Two posts carry the screen and electronics of a column-shaped robot. They are permanently joined to the steel pieces around them and coated as one frame.
- Datum: the lower end, which stands on a steel foot plate 36 mm wide.
- A cross rail lies on the upper end. Its underside slopes 15 degrees, lower toward the back, and crosses the post's axis at 907 mm. The rail's back edge ends 4 mm ahead of the post's rear face.
- A 25 mm square link meets the front face at 348 mm, and a 25 mm cross rail the rear face at 632 mm.
- Two equipment trays bolt to the rear face with M5 screws at 212, 585, 679 and 885 mm. Only the rear is accessible.
- Load: a push of 100 N, 987 mm up, shared by both posts.
- 600 a year.

Flat faces are wanted front and back for the link, rails and trays, so square tube suits better than round. Mild steel welds easily and is bought in lengths. The post is sawn and drilled, with no other machining.

A 25 × 25 × 2 mm tube has a section modulus of about 1,200 mm³. Half the push at 987 mm gives 49 N m, or 41 MPa at the foot. The tip moves about 4 mm. The tube is also as wide as the link and the rail that join it.

The top is cut at 15 degrees, with the back shorter, so the sloping rail lies on it without a packing piece. The rail ends 2 mm ahead of the rear wall, so it is welded along the front and both sides only. The push bends this joint by 50 N × 80 mm, or 4 N m. Two side welds, 15 mm long with a 1.4 mm throat, take that alone at about 38 MPa. A 2 mm wall is too thin for a lasting M5 thread. Four 7 mm holes in the rear wall alone take blind rivet nuts, which are set from the side that can be reached. The front wall stays whole.

CAD program (CadQuery, mm):

```python
"""Upright."""

import math
import cadquery as cq

SLOT_Z = (178, 201)  # a slot round the robot, from the floor; the deck under the foot plate begins at its top
LEAN = 15
CHIN = (-286, 353)
FACE = cq.Plane(
    origin=(0, *CHIN),
    xDir=(1, 0, 0),
    normal=(0, -math.cos(math.radians(LEAN)), math.sin(math.radians(LEAN))),
)
PLATE_T = 4
DECK_Z = SLOT_Z[1]
DECK_TOP = DECK_Z + PLATE_T
POST_AT = (160, 105)
TUBE = (25, 2, 3)  # square tube: side, wall, corner
RIVET_NUT = (7, 10, 1, 12, 5.5)  # M5: hole, head, its thickness, length under it, thread
FOOT = (36, 250, 8)
MAST_X = POST_AT[0]
MAST_Y = -14
RAIL_V = (235, 824)  # up the screen's slope: the rail at the link's far end, and the rail on top of the post
UPRIGHT_Z = DECK_TOP + FOOT[2]
TOP_RAIL_FOOT = FACE.toWorldCoords((0, RAIL_V[1] - TUBE[0] / 2, 0))
UPRIGHT_L = TOP_RAIL_FOOT.z - (MAST_Y - TOP_RAIL_FOOT.y) * math.tan(math.radians(LEAN)) - UPRIGHT_Z
TRAY_B = {"power": (403, 820), "computer": (870, 1120)}
TRAY_BOLT = 22  # from each end
SIDES = (-1, 1)


def tray_bolts(which):
    return [(s * MAST_X, b) for s in SIDES for b in (TRAY_B[which][0] + TRAY_BOLT, TRAY_B[which][1] - TRAY_BOLT)]


def tube(length, mitre=0):
    """Square tube along z from 0; its far end is cut so that it is shorter on +y."""
    side, wall, corner = TUBE
    inner = side - 2 * wall
    outside = cq.Workplane("XY").rect(side, side).extrude(length + side).edges("|Z").fillet(corner)
    bore = cq.Workplane("XY").rect(inner, inner).extrude(length + side).edges("|Z").fillet(corner - wall)
    angle = math.radians(mitre)
    end = cq.Plane(origin=(0, 0, length), xDir=(1, 0, 0), normal=(0, math.sin(angle), math.cos(angle)))
    waste = cq.Workplane(end).rect(4 * side, 4 * side).extrude(2 * side)
    return outside.cut(bore).cut(waste)


def upright_holes():
    return [b - UPRIGHT_Z for which in TRAY_B for _, b in tray_bolts(which)[:2]]


holes = (
    cq.Workplane("XZ", origin=(0, TUBE[0] / 2, 0))
    .pushPoints([(0, z) for z in upright_holes()])
    .circle(RIVET_NUT[0] / 2)
    .extrude(TUBE[1] + 1)
)
upright = tube(UPRIGHT_L, LEAN).cut(holes)

result = upright
```
